Dishes must not slide or rattle on the lowest metal tray of a serving robot, which can brake at 2.3 m/s² when nearly empty and drives on 5 degree ramps. The tray's flat floor is 352 x 413 mm between the bends of its raised edges, and its corners are open and round, with a radius of about 53 mm. Hot plates, wet bowls and soup land on the liner, and staff lift it out every day to wash it. It carries 10 kg. We need 1,500 a year.

Braking and ramp together ask for a friction of at most 0.23 + 0.09 = 0.32. Dry rubber gives far more, so the wet plate is the case to design for.

Silicone stands the heat of plates and of the dishwasher. The mat is 3 mm thick and 346 x 407 mm, which leaves 3 mm of room on each side at 20 °C, and the tray's edges hold it in place. Without glue or clips it lifts straight out.

Silicone grows by about 0.025% per degree, so at 60 °C, fresh from the dishwasher, the mat is 407 x 0.00025 x 40 = 4.1 mm longer. With only 0.5 mm of room on each side it would then be 3 mm too long for the floor, and its ends would ride up the bends of the tray. The 3 mm of room on each side takes up this growth and leaves almost 2 mm in all for the spread of the moulding.

The top has 219 diamond-shaped dimples, about 29 x 14 mm and 0.9 mm deep, in staggered rows. They give a film of water somewhere to go under a plate. Their sides slope gently, so they rinse clean and leave the mould easily. More than 2 mm of rubber remains beneath them.

The dimples are why the mat is pressed in a mould, not cut from sheet. Its edge slopes by 5 degrees for release.

The part in FreeCAD (millimetres):

```python
"""Bottom pad. A mat with a quilt of shallow grip dimples."""

import math
import FreeCAD as App
import Part
from FreeCAD import Vector

LOW_TRAY_SIZE = (364, 425)
TRAY_R = 55
TRAY_T = 3
PAD_T = 3
PAD_INSET = 2.5  # on top of the 0.5 in pad_line: room on each side for the growth of a hot mat


def tan(degrees):
    return math.tan(math.radians(degrees))


def oblong(w, h, r, z=0):
    """A wire around a centred rectangle with round corners, at height z."""
    marks = []
    for i, j, start in ((1, -1, -90), (1, 1, 0), (-1, 1, 90), (-1, -1, 180)):
        x, y = i * (w / 2 - r), j * (h / 2 - r)
        angles = [math.radians(start + turn) for turn in (0, 45, 90)]
        marks.append([Vector(x + r * math.cos(a), y + r * math.sin(a), z) for a in angles])
    edges = []
    for last, mark in zip(marks[-1:] + marks, marks):
        edges.append(Part.LineSegment(last[-1], mark[0]).toShape())
        edges.append(Part.Arc(*mark).toShape())
    return Part.Wire(edges)


def pad_line(size, inset, z):
    w, h = [side - 4 * TRAY_T - 1 - 2 * inset for side in size]
    return oblong(w, h, TRAY_R - 1 - inset, z)


def diamond(w, z):
    points = [Vector(2 * w, 0, z), Vector(0, w, z), Vector(-2 * w, 0, z), Vector(0, -w, z)]
    return Part.makePolygon(points + points[:1])


across, along, pitch = 10, 23, (32, 16)
spots = [
    Vector((i - (across - 1 - j % 2) / 2) * pitch[0], (j - (along - 1) / 2) * pitch[1], PAD_T)
    for j in range(along)
    for i in range(across - j % 2)
]
dimple = Part.makeLoft([diamond(w, z) for z, w in ((-0.9, 1.5), (0.05, 7.5))], True, True)

mat = Part.makeLoft(
    [
        pad_line(LOW_TRAY_SIZE, PAD_INSET, 0),
        pad_line(LOW_TRAY_SIZE, PAD_INSET + PAD_T * tan(5), PAD_T),
    ],
    True,
    True,
)
mat = mat.cut([dimple.translated(spot) for spot in spots])

result = mat
Part.show(result)
```
